Needed: the last lay shaft of a gearbox, 5,000 a year. It runs in oil at 99 rpm with 93 Nm. Datum z = 0 is the front bearing's outer end.

- Taper roller bearings: 20 mm bore, z 0 to 15; 25 mm bore, z 76.5 to 91.5. A loose 25 mm spacer follows, to z 95.5.
- Output wheel: 58 teeth, module 1.75, left-hand helix 15°, 20° pressure angle, shift −0.3, face z 16.5 to 58.5, axis 66.13 mm away. Tooth force 6.85 kN, flank pressure about 1,020 MPa. The shaft passes this wheel front end first, and the wheel then moves into mesh from the side.
- Driving wheel: hub z 95.5 to 120.5, bore 24 mm, keyway for an 8 x 7 mm key. Its teeth, at 36.6 mm radius, bring 2.7 kN across the shaft and 0.93 kN along it.
- Another wheel's rim passes 9.7 mm from the shaft's axis, with its face at z 125.5.

Fifteen teeth fit the axis distance, with a root only 23.9 mm across, so the pinion is cut on the shaft itself. The bar is 20MnCr5, turned, hobbed, case hardened and ground on the seats.

The rear bearing needs a shoulder larger than the tooth root, and the hob would run into it. A groove 14 mm long and 23.5 mm across, just below the root, lets the hob out before the 31 mm collar. At the front the 20 mm seat is already clear. Only the front ends of the teeth are chamfered, as they pass the wheel first.

The driving wheel sits on 24.02 mm with a key and a retaining ring. Beside the keyway a 20 mm circle remains: 59 MPa in torsion, and at most 87 MPa in bending from the overhung wheel. The shaft ends at z 123.5, 2 mm short of the passing wheel.

The part in CadQuery (millimetres):

```python
"""Third pinion shaft. Its front end, z = 0 in the brief, lies at z = 39.5 here."""

from math import atan2, cos, degrees, hypot, pi, radians, sin, sqrt, tan
import cadquery as cq


def polar(radius, angle):
    return radius * cos(radians(angle)), radius * sin(radians(angle))


B32004_BORE, B32004_WIDTH = 20, 15
B32005_BORE, B32005_WIDTH = 25, 15
RING_24_GROOVE, RING_24_SLOT = 22.9, 1.3  # DIN 471
KEY_WIDTH, KEY_HEIGHT, KEY_LENGTH, KEY_IN_SHAFT = 8, 7, 22, 4  # DIN 6885 A
FIRM = 0.02
K5 = 0.007
SNUG = 0.012
EDGE = 0.5
RELIEF = 2
RELIEF_DEPTH = 0.2
PRESSURE_ANGLE, BACKLASH, SHIFT, HOB_RUN_OUT = 20, 0.07, 0.3, 14
WHEEL_BORE, HUB_FROM, HUB_TO = 24, -14, 11  # the hub's ends count from the middle of the teeth
TEETH, MODULE, HELIX, WIDTH = 15, 1.75, 15, 45  # helix: + is right-handed
MESH_3_AT = 77
MESH_2_AT = 149
B32004_AT = 39.5
B32005_AT = 116
CENTRE_HOLE = 4

RING_24_AT = MESH_2_AT + HUB_TO
JOURNAL_END = MESH_2_AT + HUB_FROM - 1
SHAFT_END = RING_24_AT + 3
TEETH_FROM, TEETH_TO = MESH_3_AT - WIDTH / 2, MESH_3_AT + WIDTH / 2

pitch_radius = TEETH * MODULE / cos(radians(HELIX)) / 2
tip_d = round(2 * (pitch_radius + MODULE * (1 + SHIFT)), 2)
lead = 2 * pi * pitch_radius / tan(radians(HELIX))


def turned(points):
    """The solid of an (r, z) outline about z."""
    return cq.Workplane("XZ").polyline(points).close().revolve(360, (0, 0, 0), (0, 1, 0))


def flank():
    """(radius, degrees from the middle of the gap) from root to tip, as a hob with rounded corners generates it."""
    m, r, slant, alpha = MODULE, pitch_radius, cos(radians(HELIX)), radians(PRESSURE_ANGLE)
    corner, across = 0.3 * m, atan2(tan(alpha), slant)
    half = lambda v: pi * m / 4 + BACKLASH / 2 + (v - SHIFT * m) * tan(alpha)
    low = (SHIFT - 1.25) * m + corner
    high = (sqrt((tip_d / 2) ** 2 - (r * cos(across)) ** 2) - r * sin(across)) * sin(across)
    rack = [(half(low) - corner / cos(alpha) + corner * cos(a), low - corner * sin(a), a) for a in map(radians, (90, 55, 32))]
    rack += [(half(v), v, alpha) for v in (low + (high - low) * k / 5 for k in range(6))]
    touch = [(u / slant, v, -v * slant / tan(a)) for u, v, a in rack]
    return [(hypot(x, r + v), degrees(atan2(x, r + v) - (x - u) / r)) for u, v, x in touch]


def toothed():
    """Helical teeth about z, with a gap on +x in the middle of their width."""
    side, pitch, twist = flank(), 360 / TEETH, 360 * WIDTH / lead
    (root, foot), (tip, top) = side[0], side[-1]
    section = cq.Workplane("XY", origin=(0, 0, TEETH_FROM)).moveTo(*polar(root, -twist / 2 - foot))
    for gap in (k * pitch - twist / 2 for k in range(TEETH)):
        section = (
            section
            .threePointArc(polar(root, gap), polar(root, gap + foot))
            .spline([polar(radius, gap + a) for radius, a in side[1:]], includeCurrent=True)
            .threePointArc(polar(tip, gap + pitch / 2), polar(tip, gap + pitch - top))
            .spline([polar(radius, gap + pitch - a) for radius, a in side[-2::-1]], includeCurrent=True)
        )
    return section.close().twistExtrude(WIDTH, twist)


# (d, end) along the shaft, with its grooves and the core under the teeth
steps = [
    (B32004_BORE + K5, TEETH_FROM - RELIEF),
    (B32004_BORE - 2 * RELIEF_DEPTH, TEETH_FROM),
    (TEETH * MODULE - 6, TEETH_TO),
    (23.5, TEETH_TO + HOB_RUN_OUT),
    (31, B32005_AT),
    (B32005_BORE - 2 * RELIEF_DEPTH, B32005_AT + RELIEF),
    (B32005_BORE + K5, JOURNAL_END),
    (WHEEL_BORE - 2 * RELIEF_DEPTH, JOURNAL_END + RELIEF),
    (WHEEL_BORE + FIRM, RING_24_AT),
    (RING_24_GROOVE, RING_24_AT + RING_24_SLOT),
    (WHEEL_BORE + FIRM, SHAFT_END),
]
contour, z = [], B32004_AT
for d, end in steps:
    contour += [(d / 2, z), (d / 2, end)]
    z = end

# chamfers and centre holes at both ends
first, last = contour[0][0], contour[-1][0]
centre_depth = CENTRE_HOLE * cos(radians(30))
shaft = turned([
    (0, B32004_AT + centre_depth),
    (CENTRE_HOLE / 2, B32004_AT),
    (first - EDGE, B32004_AT),
    (first, B32004_AT + EDGE),
    *contour[1:-1],
    (last, SHAFT_END - EDGE),
    (last - EDGE, SHAFT_END),
    (CENTRE_HOLE / 2, SHAFT_END),
    (0, SHAFT_END - centre_depth),
])

keyway = (
    cq.Workplane("YZ", origin=(WHEEL_BORE / 2 - KEY_IN_SHAFT, 0, RING_24_AT - 12.5))
    .slot2D(KEY_LENGTH, KEY_WIDTH - 2 * SNUG, 90)
    .extrude(KEY_HEIGHT)
)

r = tip_d / 2
core = cq.Workplane("XY", origin=(0, 0, TEETH_FROM)).circle((TEETH * MODULE - 8) / 2).extrude(WIDTH)
tip_chamfer = turned([
    (r - EDGE - 1, TEETH_FROM - 1),
    (r + 1, TEETH_FROM - 1),
    (r + 1, TEETH_FROM + EDGE + 1),
])
pinion = toothed().cut(core).cut(tip_chamfer)

result = shaft.cut(keyway).union(pinion)
```
